- Lifts a toy drone of 25 to 29 g together with three others; turns clockwise seen from above.
- Datum: rotor axis, heights from the ground.
- Motor shaft: 0.8 mm diameter, plain, tip at 27.7 mm. The fixed motor housing ends at 24.3 mm.
- Each rotor gives about 7 g in hover and 11 g at 30,000 rpm. The motor is rated 0.4 N mm, with more for short bursts. Unloaded, the motor reaches 50,000 rpm.
- With the drone folded, the next rotor stands 10.9 mm to the side and another 50.2 mm along; all blades then lie lengthwise.
- It will hit furniture and fingers, and must come off for replacement.
- 400,000 a year.

Polypropylene bends when a blade strikes something, and moulding gives the twisted blades and hub in one piece.

The diameter is 42 mm, which leaves 8.2 mm between tips when folded. The widest chord is 7.3 mm, so blades side by side on axes 10.9 mm apart also clear. The blade angle falls from about 23° at 6 mm radius to 12° at 15 mm, because the outer blade moves faster through the same air.

Edges are 0.42 mm thick and blunt, for fingers; the thickest sections reach 0.88 mm.

The hub presses onto the plain shaft. Its bore is 0.76 mm, held to ±0.03 mm, so the interference is 0.01 to 0.07 mm. The bore is blind and the shaft's tip sets the height, which leaves 0.4 mm above the motor housing. A lead-in starts the shaft. The gate sits in a dimple on top, on the axis, so the mould fills both blades alike.

The model, in FreeCAD:

```python
"""Propeller CW."""

import FreeCAD as App
import Part
from FreeCAD import Vector

CAGE_TOP = 24.3
SHAFT_D = 0.8
SHAFT_L = 4.5
MOTOR_Z = CAGE_TOP - 1.1
HUB_D, HUB_Z, HUB_TOP, HUB_BORE = 3.8, 24.7, 29.3, SHAFT_D - 0.04
DIMPLE = 0.25
BLADE_T, BLADE_EDGE = 0.88, 0.42  # blunt edges
BLADE = [  # radius, chord in plan, rise from trailing to leading edge, height of mid-chord
    (1, 2.6, 2, 26.2), (3, 3.7, 2.2, 26.3), (6, 5.2, 2.2, 26.6), (9, 6.4, 2, 26.8), (12, 7.2, 1.8, 27), (15, 7.3, 1.5, 27.1),
    (17.5, 6.6, 1.2, 27.1), (19.2, 5.3, 0.9, 27.1), (20.3, 3.6, 0.6, 27.1), (20.8, 2.2, 0.35, 27.1), (21, 1.1, 0.2, 27.1)]
Z_AXIS = Vector(0, 0, 1)


def blade_points(row, lift_edge=0, lift_mid=0):
    """Trailing edge, mid-chord and leading edge at one radius, for a propeller that turns anticlockwise."""
    r, chord, rise, z = row
    camber = 0.03 * chord
    return [Vector(r, -chord / 2, z - rise / 2 + lift_edge), Vector(r, 0, z + camber + lift_mid), Vector(r, chord / 2, z + rise / 2 + lift_edge)]


def make_spline(points):
    curve = Part.BSplineCurve()
    curve.interpolate(points)
    return curve.toShape()


def blade_section(row):
    thick = min(BLADE_T, BLADE_EDGE + row[1] / 8)
    top, bottom = (blade_points(row, side * BLADE_EDGE / 2, side * thick / 2) for side in (1, -1))
    return Part.Wire([make_spline(top), Part.makeLine(top[2], bottom[2]), make_spline(bottom[::-1]), Part.makeLine(bottom[0], top[0])])


def make_propeller_ccw():
    blade = Part.makeLoft([blade_section(row) for row in BLADE], True, False, False, 8)
    hub = Part.makeCylinder(HUB_D / 2, HUB_TOP - HUB_Z, Vector(0, 0, HUB_Z))
    top_edges = [e for e in hub.Edges if abs(e.CenterOfMass.z - HUB_TOP) < 1e-4]
    hub = hub.makeFillet(HUB_D / 2 - 0.25, top_edges)
    hub = hub.rotated(Vector(0, 0, 0), Z_AXIS, 90)  # seam clear of the blades
    prop = hub.multiFuse([blade, blade.rotated(Vector(0, 0, 0), Z_AXIS, 180)]).removeSplitter()
    # press fit on a 0.8 mm motor shaft, whose tip sets the hub's height
    prop = prop.cut(Part.makeCylinder(HUB_BORE / 2, SHAFT_L, Vector(0, 0, MOTOR_Z)))
    # dimple for the gate
    prop = prop.cut(Part.makeCone(0.45, 0.55, DIMPLE, Vector(0, 0, HUB_TOP - DIMPLE)))
    # lead-in
    prop = prop.cut(Part.makeCone(HUB_BORE / 2 + 0.3, HUB_BORE / 2, 0.3, Vector(0, 0, HUB_Z)))
    return prop


def make_propeller_cw():
    return make_propeller_ccw().mirror(Vector(0, 0, 0), Vector(0, 1, 0))


result = make_propeller_cw()
Part.show(result)
```
